The top of our radiator cover comes in two halves that butt together in the middle. Two of these pieces, fitted from below by the buyer with a screwdriver, keep the halves level: 10,000 a year.

Use the seam and the shelf's front edge as datums. The shelf is solid wood, 15 mm thick, its grain running across the seam, and it swells from front to back. The pieces are centred 55 and 135 mm behind the front edge. Frame parts fill the first 18 mm and a wall batten starts at 174 mm, so keep between them. Below, 65 mm is free before the radiator's air space.

If someone leans beside the seam with 250 N, up to 125 N may pass through one piece. Nothing may come nearer than 4 mm to the shelf's upper face. It is out of sight, in warm, dry air, and should cost next to nothing.

Hidden and small, this can be cut from pine offcuts, then drilled and countersunk. Its grain runs across the seam like the shelf's, so both swell the same way and the screws are not forced apart.

It measures 160 x 58 x 15 mm. Two of them at the given centres leave 22 mm between them, 8 mm to the frame and 10 mm to the batten.

Four countersunk 4 mm holes stand on a 100 x 30 mm grid, two in each half of the shelf, 50 mm from the seam. They take 3.5 x 25 mm wood screws. Through 15 mm of block, 10 mm of screw enters the shelf and stops 5 mm under its upper face.

With 125 N acting at the seam, 50 mm from the screws, the section left beside the two 7 mm countersinks sees 125 x 50 / 1650 = 3.8 MPa, which is little for pine.

CAD program (OpenSCAD, mm):

```openscad
// Splice block, drawn upside down: countersunk underside at z = 0, seam at x = 0, its own middle at y = 0.

$fn = 96;

BOARD_W = 58;  // legs, rails, slats, splice blocks and wall batten
SHELF_T = 15;  // shelf and splice blocks
EDGE_R = 1;
SPLICE_L = 160;
SPLICE_GRID = [100, 30];
SCREW_D = 3.5;
SCREW_CLEAR = 4;

eps = 0.01;

// Planed stock with its four long edges eased.
module board(length, width, thickness) {
    translate([-length / 2, 0, -thickness / 2])
        rotate([90, 0, 90])
            linear_extrude(height = length)
                offset(r = EDGE_R)
                    offset(delta = -EDGE_R)
                        square([width, thickness], center = true);
}

// Through hole with a 90 degree countersink, going down from z = 0.
module csk_hole(d, csk_d, depth) {
    translate([0, 0, -depth - eps])
        cylinder(h = depth + 2 * eps, d = d);
    translate([0, 0, -csk_d / 2])
        cylinder(h = csk_d / 2 + eps, r1 = 0, r2 = csk_d / 2 + eps);
}

module splice_block() {
    difference() {
        board(SPLICE_L, BOARD_W, SHELF_T);
        for (x = [-1, 1], y = [-1, 1])
            translate([x * SPLICE_GRID[0] / 2, y * SPLICE_GRID[1] / 2, 0])
                csk_hole(SCREW_CLEAR, 2 * SCREW_D, SHELF_T);
    }
}

splice_block();
```
